A robot's 19 kg battery slides in from the rear between two side walls, which also hang the floor plate's rear end from the deck. Design the wall; 200 a year are needed, for both sides. Sizes run from the floor (z), the centreline (x) and the axle (y, rearward).
1. The battery reaches x 89, and may stray 4.5 mm sideways before its plug misses. It stands from z 65 to 310, on runners that reach out to x 65.
2. A cross wall's rear face is at y 125. Its flange under the deck reaches back to y 153 and down to z 370.
3. Floor plate top is at z 55 and deck underside at z 374. Both have M5 clearance holes at x 77, y 172 and 210.
4. Castor wheels sweep in to x 95 near the floor, and back to y 277, or 285 when a sill lifts them.
5. A bar across the battery bears at y 298, with M5 screws at x 108, z 169.5 and 259.5.
6. Two 20 mm cover magnets sit on the same plane, at x 138, z 100 and 312.
7. Each wall carries up to 95 N of battery weight.

Castors leave no room outside the wall near the floor, so its foot and top flanges fold inward, under and over the battery. Only the rear flange folds outward, behind the castors' sweep. It carries the bar's nuts and the magnets.

The wall is 3 mm aluminium, laser-cut and folded. Its inner face stands at x 90, 1 mm from the battery, so the pack cannot wander as far as the plug allows. The 95 N acts 13 mm from the wall on a flange 62 mm long. Net of two nut holes that is 1,235 / (49 × 9 / 6) = 17 MPa.

Everything is symmetrical about mid-height, z 214.5, apart from the magnets, which are glued on the plain flange. The same piece turned over therefore serves the other side, and one program covers all 200. All threads are self-clinching nuts, since 3 mm of aluminium is thin for M5. Two windows of 100 × 90 mm are cut in the web.

The part in build123d (millimetres):

```python
"""Bay wall. x and y run from the centreline and the axle, but z from mid-height, 214.5 above the floor."""

from functools import cache
from build123d import *

FLOOR_Z, FLOOR_T = 50, 5
FLOOR_TOP = FLOOR_Z + FLOOR_T
DECK_Z = 374
BULKHEAD_Y = 125
BAY_HALF, BAY_T, BAY_END = 90, 3, 298
BAY_MID = (FLOOR_TOP + DECK_Z) / 2
BAR_SCREW_X = 108
REAR_MAGNET_X = 138
UP = (0, 0, 1)
LEFT = (1, 0, 0)
BACK = (0, 1, 0)
ON = (Align.CENTER, Align.CENTER, Align.MIN)
CUT = Mode.SUBTRACT
CLINCH = {3: (4.2, 6.3, 1.5), 4: (5.4, 7.9, 2), 5: (6.4, 8.7, 2), 6: (8.7, 11, 4)}  # hole, body, height


def spot(x, y, z, way=UP, along=None):
    """A place on a face: z stands out of it, and x runs the way of 'along', if that is given."""
    return Location(Plane((x, y, z), x_dir=along, z_dir=way))


def grid(way, xs, ys, zs, along=None):
    return [spot(x, y, z, way, along) for x in xs for y in ys for z in zs]


def both(size, about=0):
    return (about + size, about - size)


def sunk(places, depth):
    return [place * Pos(0, 0, -depth) for place in places]


def drill(places, d, depth=16, above=None):
    above = depth if above is None else above
    with Locations(*sunk(places, depth)):
        Cylinder(d / 2, depth + above, align=ON, mode=CUT)


def rounded_rectangle(w, h, r):
    with BuildSketch() as shape:
        RectangleRounded(w, h, r) if r else Rectangle(w, h)
    return shape.sketch


def prism(profile, axis, span, mode=Mode.ADD):
    """Extrudes a profile along an axis; it is drawn in (y, z), (x, z) or (x, y)."""
    plane, way = {"X": (Plane.YZ, LEFT), "Y": (Plane.XZ, BACK), "Z": (Plane.XY, UP)}[axis]
    extrude(Pos(Vector(way) * min(span)) * plane.location * profile, abs(span[1] - span[0]), dir=way, mode=mode)


def block(xs, ys, zs, r=0, axis="Z", mode=Mode.ADD):
    """A block between sizes, with its corners rounded about an axis."""
    us, vs, span = {"X": (ys, zs, xs), "Y": (xs, zs, ys), "Z": (xs, ys, zs)}[axis]
    prism(Pos(sum(us) / 2, sum(vs) / 2) * rounded_rectangle(abs(us[1] - us[0]), abs(vs[1] - vs[0]), r), axis, span, mode)


def polygon(points, r=0):
    with BuildSketch() as shape:
        with BuildLine():
            Polyline(*points, close=True)
        make_face()
        if r:
            fillet(shape.vertices(), r)
    return shape.sketch


def folded(points, t, radii):
    """The section of a bent sheet that lies to the left of the points."""
    line = [Vector(p) for p in points]
    ways = [(b - a).normalized() for a, b in zip(line, line[1:])]
    lefts = [Vector(-w.Y, w.X) for w in ways]
    mitres = [p + (m + n) * (t / (1 + m.dot(n))) for p, m, n in zip(line[1:], lefts, lefts[1:])]
    with BuildSketch() as section:
        add(polygon([*line, line[-1] + lefts[-1] * t, *mitres[::-1], line[0] + lefts[0] * t]))
        for p, q, u, w, r in zip(line[1:], mitres, ways, ways[1:], radii):
            inner, outer = (q, p) if u.cross(w).Z > 0 else (p, q)
            fillet(section.vertices().sort_by_distance(inner)[0], r)
            fillet(section.vertices().sort_by_distance(outer)[0], r + t)
    return section.sketch


def fold(axis, points, t, span, radii=None):
    prism(folded(points, t, radii or [t] * len(points)), axis, span)


BAY_FLANGE_HOLES = grid(UP, [77], (172, 210), [DECK_Z - BAY_MID])
BAR_HOLES = grid(BACK, [BAR_SCREW_X], [BAY_END], both(45))


@cache
def make_bay_wall():
    x, top = BAY_HALF + BAY_T, DECK_Z - BAY_MID
    with BuildPart() as wall:
        fold("Z", [(REAR_MAGNET_X + 13, BAY_END), (BAY_HALF, BAY_END), (BAY_HALF, BULKHEAD_Y + 1)], BAY_T, both(top - 10))
        fold("Y", [(66, -top), (x, -top), (x, top), (66, top)], BAY_T, (160, 222))
        for z in both(68):
            block((BAY_HALF, x), (160, 260), both(45, z), 12, "X", CUT)
        drill(BAY_FLANGE_HOLES + sunk(BAY_FLANGE_HOLES, 2 * top) + BAR_HOLES, CLINCH[5][0], 6)
    return wall.part


result = make_bay_wall()
```
